This piece closes the underside of a walking toy's body and keeps its 30 g gear motor from dropping out. Measured from the motor shaft and the body's middle plane, two side plates 2.5 mm thick have their inner faces 9.5 mm to either side; each has three slots 2.5 mm high, centred 12.7 mm below the shaft, at 5 mm behind it, 19 mm ahead and 52.75 mm ahead, with lengths of 7.8, 9.8 and 7.3 mm. The motor reaches 11.25 mm below the shaft and lies from 16 mm behind it to 54 mm ahead, and the piece may extend from 20 mm behind to 74 mm ahead. Children press it in by hand, without glue, indoors; 20,000 are needed a year at a cost of a few cents.

The slots are 2.5 mm high, so a 2.5 mm sheet fills them. Plywood is cheap, stiff enough for a 30 g motor and gives a little when pressed. Cut by laser, it needs no tool.

The strip is 19 mm wide, the distance between the side plates, and 74 mm long, from 9 mm behind the shaft to 65 mm ahead. Its upper face lies 11.45 mm below the shaft, which leaves the motor 0.2 mm.

Three tabs on each side are 8, 10 and 7.5 mm wide, each 0.2 mm more than its slot, and that is all that holds the joint. They are 2.5 mm long and end flush with the outer faces, so nothing stands out of the body. Chamfers of 0.4 mm on their corners help a child find all the slots at once. The plate is the same on both faces and cannot go in upside down.

CAD program (build123d, mm):

```python
"""Belly plate. x runs forward from the motor shaft and y from the body's middle plane; z = 0 is the plate's mid-thickness, 12.7 mm below the shaft."""

from build123d import *

T = 2.5  # basswood plywood; the slots follow it, so it is set to each batch's measured thickness
LEAD = 0.4  # lead-in on the corners of tabs
GEARBOX_W = 18.8
BOX_W = GEARBOX_W + 0.2
DECK_REAR, DECK_FRONT = -9, 65  # top and belly plates
TOP_TABS = [(DECK_REAR, -1), (14, 24), (50, DECK_FRONT)]
BELLY_TABS = [*TOP_TABS[:2], (49, 56.5)]


def tab(width, length=T):
    """A tab that stands on the origin and points along y, with its lead-in."""
    with BuildSketch() as sketch:
        Rectangle(width, length, align=(Align.CENTER, Align.MIN))
        chamfer(sketch.vertices().group_by(Axis.Y)[-1], LEAD)
    return sketch.sketch


def deck(tabs):
    """The strip above or below the motor, with its tabs on both sides."""
    with BuildSketch() as sketch:
        with Locations(((DECK_REAR + DECK_FRONT) / 2, 0)):
            Rectangle(DECK_FRONT - DECK_REAR, BOX_W)
        for rear, front in tabs:
            with Locations(((rear + front) / 2, BOX_W / 2)):
                add(tab(front - rear))
        mirror(about=Plane.XZ)
    return sketch.sketch


with BuildPart() as plate:
    extrude(deck(BELLY_TABS), amount=T / 2, both=True)

result = plate.part
```
